A 2720 kg transformer is raised by jacks at its corners, one end at a time, and then anchored to the floor. Please design the bracket on the outside of the base that serves for both.

Heights are from the floor, and distances outward from the flat face of the base rail. The rail is 102 mm high, with its long edges rounded to a 6 mm radius, and a removable cover starts just above it, so stay below 102 mm. Two M12 carriage bolts hold the bracket, 51 mm up and 89 mm apart. Their heads are outside, 30 mm across, with 12.2 mm square necks. The jack is 80 mm high when closed and bears 45 mm out; the M20 anchor stands on the same line. The bracket may reach 90 mm out at most.

One jack lifts with up to 7.5 kN. The room is dry. We need 400 a year.

Rolled angle already has the right shape, so the lug is a 150 mm length of 100 × 75 × 10 mm angle in S355, sawn, drilled, broached and powder coated.

The short leg sits at the top. Its underside is 90 mm above the floor, which lets the 80 mm jack in, and its upper face at 100 mm stays under the cover. The long leg runs down the rail to the floor and takes the bolts.

With the jack centred 45 mm out, the lever to the upright leg is 35 mm. The stress there is 7500 × 35 / (150 × 10² / 6) = 105 MPa. The rail's face is flat only up to 96 mm, so the lift tips the lug about a line 45 mm above the bolts, and each bolt is pulled with 7500 × 45 / 45 / 2 = 3750 N.

The bolt holes are 13 mm square to hold the necks. The 25 mm anchor hole lets an M20 bolt stand 2.5 mm off centre any way.

CAD program (FreeCAD, mm):

```python
"""Base lug. Rolled angle for a jack or an anchor bolt; its heel lies on the x axis, and its bolted leg runs along y.
On the rail the heel is at the top: y runs down from 100 mm above the floor, and z outward from the rail's face."""

import FreeCAD as App
import Part
from FreeCAD import Vector

RAIL_H = 102
RAIL_BOLTS_IN = (140, 229)
LUG_L, LUG_H, LUG_OUT, LUG_T, LUG_HOLE, LUG_HOLE_OUT = 150, 100, 75, 10, 25, 45
CARRIAGE = {8: (20, 4.5, 8.5, 3), 12: (30, 7, 13, 4)}  # head, its height, square hole, and the short neck of ISO 8678
BOTH = (-1, 1)
LUG_BOLTS = [(s * (RAIL_BOLTS_IN[1] - RAIL_BOLTS_IN[0]) / 2, LUG_H - RAIL_H / 2) for s in BOTH]

section = [(0, 0), (0, LUG_OUT), (LUG_T, LUG_OUT), (LUG_T, LUG_T), (LUG_H, LUG_T), (LUG_H, 0)]
profile = Part.makePolygon([Vector(-LUG_L / 2, y, z) for y, z in [*section, section[0]]])
part = Part.Face(profile).extrude(Vector(LUG_L, 0, 0))

size = CARRIAGE[12][2]
holes = [Part.makeBox(size, size, 3 * LUG_T, Vector(x - size / 2, y - size / 2, -LUG_T)) for x, y in LUG_BOLTS]
holes.append(Part.makeCylinder(LUG_HOLE / 2, 3 * LUG_T, Vector(0, -LUG_T, LUG_HOLE_OUT), Vector(0, 1, 0)))

result = part.cut(holes)
Part.show(result)
```
